The lid closes the top of a robot's base, where hands and bags rest on it and cleaners wipe it. It lies on a flat deck that runs from x = -164 to 185 and to y = ±175 mm; x is forward from a point on the centre line, and heights count from the deck's top. Below it, a skirt follows a rounded outline, 500 mm wide at x = 18, 246 in front and flat at x = -179 behind. The skirt's upper edge is at -9, but dips to -27 across the middle 96 mm of the front. Two body channels rise through the lid from x = -92 to 28, out to y = ±112, and a lidar reaches x = 156. A frame-shaped cover, 317 × 292 mm, centred at x = 27.5, stands on top and is clamped down with it. An obstacle sensor at x = 229, height -9, looks forward and 50 degrees up through a 42 × 22 mm field. The need is 100 a year.

This is a wide, shallow skin that the deck supports, so 3 mm ABS, vacuum formed, routed and painted, is enough; an injection mould of this size isn't justified for 100 a year.

The edge falls 8 mm over a 12 mm bevel. The sheet is formed with the bevel running on past the outline, then trimmed upright, so the rim is a clean cut just above the skirt and the form has no undercut. In front, a face sloping 40 degrees from level dips to meet the skirt's lowered edge. It lies square to the sensor's line of sight and has the 42 × 22 mm opening.

The central opening is 261 × 236 mm. It clears the channels by 6 mm at the sides and the lidar by 2 mm in front. The cover above overlaps its edge by 28 mm, so the lid needs no screws of its own.

The model, in CadQuery:

```python
"""Base lid. z counts from the floor: the deck's top is at z = 204."""

import math
import cadquery as cq

wall = 3  # all formed covers
crease_z = 199
lid_z = 207
lid_bevel = 12
crease_plan, crease_back, base_corner = (18, 250, 246, 3.3, -250, 2.7), -179, 18
nose_slope = 40
nose_flat = 48
nose_half = 130
nose_rise = 22
nose = cq.Plane(origin=(246, 0, 181), xDir=(0, 1, 0), normal=(math.sin(math.radians(nose_slope)), 0, math.cos(math.radians(nose_slope))))
window_at, window, window_r = 22, (42, 22), 2.5
step_x = (-131, 186)
step_half = 146
step_rim = 25
step_mid, step_length = sum(step_x) / 2, step_x[1] - step_x[0]


def squircle(angle, n):
    """A point on a unit superellipse: n = 2 is a circle, 4 nearly a square."""
    c, s = math.cos(math.radians(angle)), math.sin(math.radians(angle))
    r = (abs(c) ** n + abs(s) ** n) ** (-1 / n)
    return r * c, r * s


def plan_wire(plan, z, inset, cut):
    """A plan outline at height z, inset all round; its back is flat at cut and has round corners."""
    middle, half, front, full_front, rear, full_back = plan

    def point(angle):
        ahead = math.cos(math.radians(angle)) > 0
        c, s = squircle(angle, full_front if ahead else full_back)
        return cq.Vector(middle + c * (front - middle if ahead else middle - rear), s * half, 0)

    points = [point(a) + cq.Vector(0, 0, inset).cross((point(a + 1) - point(a - 1)).normalized()) for a in range(-180, 180, 6)]
    spline = cq.Edge.makeSpline(points, periodic=True, parameters=list(range(61)))
    back, radius = cut + inset, base_corner - inset

    def corner(behind, ahead):
        """Where a back corner's arc leaves the spline, and where it meets the flat back."""
        for _ in range(50):
            u = (behind + ahead) / 2
            inward = cq.Vector(0, 0, 1).cross(spline.tangentAt(u, mode="parameter"))
            centre = spline.positionAt(u, mode="parameter") + inward * radius
            if centre.x < back + radius:
                behind = u
            else:
                ahead = u
        return u, cq.Vector(back, centre.y, 0)

    u_right, right = corner(0, 15)
    u_left, left = corner(60, 45)
    outline = cq.Wire.assembleEdges([
        spline.trim(u_right, u_left),
        cq.Edge.makeTangentArc(spline.positionAt(u_left, mode="parameter"), spline.tangentAt(u_left, mode="parameter"), left),
        cq.Edge.makeLine(left, right),
        cq.Edge.makeTangentArc(right, cq.Vector(0, -1, 0), spline.positionAt(u_right, mode="parameter")),
    ])
    return outline.moved(cq.Location(cq.Vector(0, 0, z)))


ACROSS = (0, 1, 0)


def nose_profile(depth):
    """The dip in the base's front edge, seen along its slope."""
    half = [(nose_flat, 0), (nose_half, nose_rise), (nose_half, 80)]
    points = half + [(-u, v) for u, v in half[::-1]]
    profile = cq.Wire.makePolygon([cq.Vector(u, v, 0) for u, v in points], close=True)
    profile = profile.fillet2D(120, [v for v in profile.Vertices() if v.Center().y < 1])
    return profile.offset2D(depth, "arc")[0] if depth else profile


def nose_room(depth=0):
    plane = cq.Plane(origin=nose.origin + nose.yDir * 70, xDir=ACROSS, normal=nose.yDir * -1)
    return cq.Workplane(plane).add(nose_profile(depth).moved(plane.location)).toPending().extrude(140)


def lid_form(depth=0):
    """The bevel runs on past the outline to which the lid is trimmed."""
    run, low = lid_bevel / (lid_z - crease_z), 166
    sections = [plan_wire(crease_plan, z, (z - crease_z) * run + depth * math.hypot(1, run), crease_back) for z in (low, lid_z - depth)]
    return cq.Workplane(obj=cq.Solid.makeLoft(sections, True)).cut(nose_room(depth))


lid_opening = (step_length - 2 * step_rim - 6, 2 * (step_half - step_rim) - 6, 5)

opening = (
    cq.Workplane("XY", origin=(step_mid, 0, lid_z))
    .placeSketch(cq.Sketch().rect(*lid_opening[:2]).vertices().fillet(lid_opening[2]))
    .extrude(-wall)
)
nose_window = (
    cq.Workplane(nose)
    .center(0, window_at)
    .placeSketch(cq.Sketch().rect(*window).vertices().fillet(window_r))
    .extrude(-wall)
)

sections = [plan_wire(crease_plan, z, inset, crease_back) for z, inset in ((170, 0), (crease_z, 0), (lid_z, lid_bevel))]
lid = (
    cq.Workplane(obj=cq.Solid.makeLoft(sections, True))
    .cut(nose_room())
    .cut(lid_form(wall))
    .cut(opening)
    .cut(nose_window)
)

result = lid
```
